Upper deck of a small quadcopter, on which a 0.9 kg battery is strapped. Make 5,000 a year. Positions are in mm from the body's centre, x across and y rearward.

- It rests on 5 mm posts with M3 screws at (±9.5, ±35), (±16.5, -88) and (±10, 99).
- A rubber pad, 24.5 x 62, is bonded on top at the centre.
- Two 20 mm straps pass round the battery and under the plate between the middle posts. They must not creep along it.
- A hard landing presses the battery down with 177 N.
- An XT60 panel plug, 15.5 x 8.1 and keyed, comes up through the plate at (0, 87). Its two M2.5 countersunk screws are 21.5 apart across x.
- Two camera supports have tabs 2.5 wide and 5 long at (±12.25, -84.5).
- Keep it light; it is used outdoors.

The battery load falls between posts 70 mm apart. Spread over the 62 mm pad, 177 N gives 177 x (70/4 - 62/8) = 1,730 N mm. I route the plate from 2 mm aluminium 7075-T6 and anodise it.

Two 15 x 24 mm windows under the pad save mass and leave 12 mm of the 27 mm width. That section has a modulus of 8 mm³, so it sees about 216 MPa against a yield of about 500 MPa.

The 27 mm waist is 55 mm long, and the two straps take up 40 mm of it. The plate widens at each end of it, and one strap must lie against each pair of shoulders, so that the straps and the battery they hold can creep neither forward nor rearward. Side by side, they could creep 15 mm.

The plug opening follows the keyed outline with 0.1 mm of play all round. Its screws are countersunk 1 mm deep, so the plate keeps 1 mm of straight hole. Two slots lighten the front and rear.

The model, in CadQuery:

```python
"""Top plate."""

import cadquery as cq

TOP_T = 2
SIDE_T = 2.5
ROTORS = {"front left": (1, -1, -1, 93), "front right": (-1, -1, 1, 87), "rear right": (-1, 1, -1, 274), "rear left": (1, 1, 1, 270)}
CORNERS = [rotor[:2] for rotor in ROTORS.values()]
M25_CLEAR = 2.7
M3_CLEAR = 3.2
WINDOW_R = 1.2
FRONT_POST, MID_POST, REAR_POST = (16.5, -88), (9.5, 35), (10, 99)
TOP_HALF = [(0, -87, 10), (10.3, -90.5, 5), (10.5, -97, 1), (14, -97, 1), (21, -88, 4), (15.5, -81, 3), (15.5, -50, 20), (16.3, -35, 6), (13.5, -28, 4),
            (13.5, 27, 4), (16.6, 33, 5), (11.3, 80, 5), (15.3, 89, 4), (13.5, 101, 3), (9.5, 104.5, 2), (6, 102, 2)]
TOP_FRONT_SLOT = [(0, -80.5), (4, -76.5), (4, -50), (0, -45.5)]
TOP_REAR_SLOT = [(0, 44), (8.2, 48), (4.2, 73, 3), (0, 76.5, 3)]
TOP_WINDOW, TOP_WINDOW_PITCH = (15, 24, 4), 28  # two, under the battery pad
SIDE_GAP, TAB_PLAY, DOGBONE_D = 22, 0.1, 2.1
SIDE_X = (SIDE_GAP + SIDE_T) / 2
TOP_TAB = (-84.5, 5)
PLUG_Y = 87
PLUG_W = 15.5
PLUG_D = 8.1
PLUG_KEY = 2.5
PLUG_SCREWS = 21.5
PLUG_PLAY = 0.1
PLUG_SINK = 4.7


def profile(corners, radius=0):
    """A closed outline, as thick as the plate; each corner has its own radius, or the common one."""
    face = cq.Face.makeFromWires(cq.Wire.makePolygon([cq.Vector(*c[:2]) for c in corners], close=True))
    for x, y, *own in corners:
        if size := own[0] if own else radius:
            corner = min(face.Vertices(), key=lambda v: (v.Center() - cq.Vector(x, y)).Length)
            face = face.fillet2D(size, [corner])
    return cq.Workplane().add(face.outerWire()).toPending().extrude(TOP_T)


def across_x(half):
    """An outline's half, and its mirror image about x = 0."""
    return [*half, *[(-x, y, *r) for x, y, *r in reversed(half) if x]]


def across_y(half):
    return [*half, *[(x, -y, *r) for x, y, *r in reversed(half) if y]]


def pair(x, y):
    return [(x, y), (-x, y)]


def four(x, y):
    return [(side * x, end * y) for side, end in CORNERS]


def tab_slot(x, y, length):
    """The slot for a side plate's tab. The reliefs for its square corners go sideways, so that the slot's ends locate it."""
    width, length = SIDE_T + TAB_PLAY, length + TAB_PLAY
    return (
        cq.Workplane(origin=(x, y, 0))
        .rect(width, length)
        .extrude(TOP_T)
        .rarray(1, length - DOGBONE_D, 1, 2)
        .slot2D(width + DOGBONE_D, DOGBONE_D)
        .extrude(TOP_T)
    )


END_POSTS = pair(*FRONT_POST) + pair(*REAR_POST)
POSTS = four(*MID_POST) + END_POSTS
PLUG_HOLES = pair(PLUG_SCREWS / 2, PLUG_Y)


def plug_outline(play=0):
    """The keyed outline of an XT60 plug."""
    x, y = PLUG_W / 2 + play, PLUG_D / 2 + play
    return across_y([(x, y), (PLUG_KEY - x, y), (-x, y - PLUG_KEY)])


plate = profile(across_x(TOP_HALF))
for slot in (TOP_FRONT_SLOT, TOP_REAR_SLOT):
    plate = plate.cut(profile(across_x(slot), WINDOW_R))

window_x, window_y, window_r = TOP_WINDOW
windows = (
    cq.Workplane()
    .rarray(1, TOP_WINDOW_PITCH, 1, 2)
    .rect(window_x, window_y)
    .extrude(TOP_T)
    .edges("|Z")
    .fillet(window_r)
)
plate = plate.cut(windows)

for x, y in pair(SIDE_X, TOP_TAB[0]):
    plate = plate.cut(tab_slot(x, y, TOP_TAB[1]))

plate = plate.cut(profile(plug_outline(PLUG_PLAY), 1.1).translate((0, PLUG_Y, 0)))

result = (
    plate
    .pushPoints(POSTS)
    .circle(M3_CLEAR / 2)
    .cutBlind(TOP_T)
    .copyWorkplane(cq.Workplane(origin=(0, 0, TOP_T)))
    .pushPoints(PLUG_HOLES)
    .cskHole(M25_CLEAR, PLUG_SINK, 90)
)
```
